A cast, L-shaped arm carries a drone's searchlight, with wires and a motor driver inside. Its back is open, and this part closes it.

Datum: the arm's yaw axis at its top face; x toward the bend, z up, in mm.

1. The arm is 20 wide. Its top leg ends at x 33 and its upright leg at x 59, where a round pod of 36 mm is centred on z −86. Between the two, the arm's open edge slants at 45° from x 34.4, z −5.2 to x 59, z −29.8, with both corners rounded to 8.8 mm.
2. The pod's bore has a radius of 16.7 at the opening.
3. The driver board's outer face is at x 56.4, and its plugs need 7 mm beyond it.
4. The arm has one M2 thread at x 59, y 3.4, z −61.
5. Another gimbal turns close by: stay within 70 mm of the yaw axis.
6. Rain and knocks; it comes off for repair. No load but its own weight. 15,000 a year.

With no load to carry, the cover can be thin: 1.2 mm of PC-ABS, which takes knocks. It continues the arm's 20 mm bar round two bends of 14 mm radius, and ends in a cap over the pod. The cap's inside is at x 64, which leaves 7.6 mm above the board. Its outside is at x 65.2, and the rounded rim keeps the sweep to about 66 mm.

One screw would let the cover turn, so three ribs reach 1.5 mm into the pod's bore with 0.15 mm of clearance and hold it in place. The screw's head sits in a well, on a floor at the joint, and a repairer removes only that one screw, then prises the cover off its sealant. The joint follows the arm's bend, so the mould parts there and needs no slide. The core leaves through the joint, so the three ribs and the outside of the well narrow toward it, by 1° a side: the ribs from 1.3 mm at the cap to 1.15 mm, the well from 6.75 mm to 6.6 mm. Tapered the other way, the ribs would be 0.13 mm wider at the joint than at the cap, and the cover would lock on the core.

The joint is a plain butt without a lip, and left dry it would let rain creep through to the driver board. So a 1 mm bead of neutral-cure silicone, of the alkoxy kind because oxime can crack PC-ABS, goes round it at assembly, and another round the screw's hole, which the well leaves open to the rain; after a repair the old beads are peeled off and new ones laid.

The part in CadQuery (millimetres):

```python
"""Light arm cover."""

import math
import cadquery as cq

DRAFT = 1
JOINT_D = 36
LIGHT_ARM = dict(reach=52, drop=86, width=20, leg=9, back=11, pod=12, bevel=22, edge=5, rim=5.8)
COVER_T = 1.2
OUTER_BEND = 14


def blended(points, bends, half):
    """A prism across the elbow from an outline of (x, z), each bend (x, z, radius) with its own blend."""
    prism = cq.Workplane("XZ", origin=(0, half, 0)).polyline(points).close().extrude(2 * half)
    for x, z, radius in bends:
        prism = prism.edges("|Y").edges(cq.selectors.NearestToPointSelector((x, 0, z))).fillet(radius)
    return prism


def spokes(size, inner, outer, width, start):
    """Three radial rectangles about the pod's axis, facing the joint."""
    return (
        cq.Workplane("ZY", origin=(start, 0, -size["drop"]))
        .polarArray((inner + outer) / 2, 60, 360, 3)
        .rect(outer - inner, width)
    )


def elbow_back(size, by=0):
    """The two bends of an elbow's outer line, moved inward by so much."""
    x, corner = size["reach"] + size["back"] + COVER_T, size["back"] + size["leg"] + size["bevel"] - 14.4
    shift = by * math.tan(math.radians(22.5))
    return [(x - corner - shift, -by, OUTER_BEND - by), (x - by, -corner - shift, OUTER_BEND - by)]


def cover_seam(size):
    """Where an elbow's cover begins on the first leg, and on the pod."""
    return elbow_back(size)[0][0] - 3.5, elbow_back(size, size["edge"] + 0.2)[1][0]


def behind_seam(size):
    """All that belongs to an elbow's cover."""
    (tip, seam), bends, foot = cover_seam(size), elbow_back(size, size["edge"] + 0.2), -size["drop"] - 60
    points = [(0, 60), (0, bends[0][1]), *[bend[:2] for bend in bends], (seam, foot), (seam + 60, foot), (seam + 60, 60)]
    beyond_tip = cq.Workplane("XY").box(seam + 60 - tip, 40, 60 - foot, centered=False).translate((tip, -20, foot))
    return blended(points, bends, 20).intersect(beyond_tip)


def elbow_bar(size, wall=0):
    """An elbow's bent bar, its back rounded over; or the room that a wall leaves behind that back."""
    drop, half, bends = size["drop"], size["width"] / 2 - wall, elbow_back(size, wall)
    points = [(0, -wall), *[bend[:2] for bend in bends], (bends[1][0], -drop), (0, -drop)]

    def on_flank(edge):
        center = edge.Center()
        return abs(center.y) > half - 0.01 and center.x > 0.01 and center.z > 0.01 - drop

    return blended(points, bends, half).edges().filter(on_flank).fillet(size["edge"] - wall)


def pod_drum(size, start, wall=0):
    """The round pod on an elbow's second axis, or the room that a wall leaves in it."""
    end = size["reach"] + size["pod"] + COVER_T - wall
    return (
        cq.Workplane("YZ", origin=(start, 0, -size["drop"]))
        .circle(JOINT_D / 2 - wall)
        .extrude(end - start, taper=DRAFT)
        .faces(">X")
        .edges()
        .fillet(size["rim"] - wall)
    )


def cover_screw(size):
    return size["width"] / 2 - size["edge"] - 1.6, 25 - size["drop"]


size = LIGHT_ARM

seam, screw = cover_seam(size)[1], cover_screw(size)

# The well and the ribs narrow toward the joint, through which the core leaves
well_length = size["width"] / 2 - screw[0]
well = (
    cq.Workplane("ZY", origin=(seam + 10, screw[0] + well_length / 2, screw[1]))
    .slot2D(well_length + 6.95, 6.95, 90)
    .extrude(11, taper=1)
)
ribs = spokes(size, 15.1, JOINT_D / 2, 1.5, seam + 10).extrude(11, taper=1)
room = elbow_bar(size, COVER_T).union(pod_drum(size, seam - 1, COVER_T)).cut(well).cut(ribs)

cover = (
    elbow_bar(size)
    .intersect(behind_seam(size))  # a bead of alkoxy silicone seals this joint
    .union(pod_drum(size, seam))
    .cut(room)
    .union(spokes(size, 15.3, JOINT_D / 2 - 1.45, 1.1, seam).extrude(1.5, taper=3))
)

screw_head = cq.Workplane("ZY", origin=(seam + 8, *screw)).circle(4.7 / 2).extrude(8 - COVER_T, taper=1)
screw_hole = cq.Workplane("YZ", origin=(seam, *screw)).circle(2.4 / 2).extrude(2)

result = cover.cut(screw_head).cut(screw_hole)
```
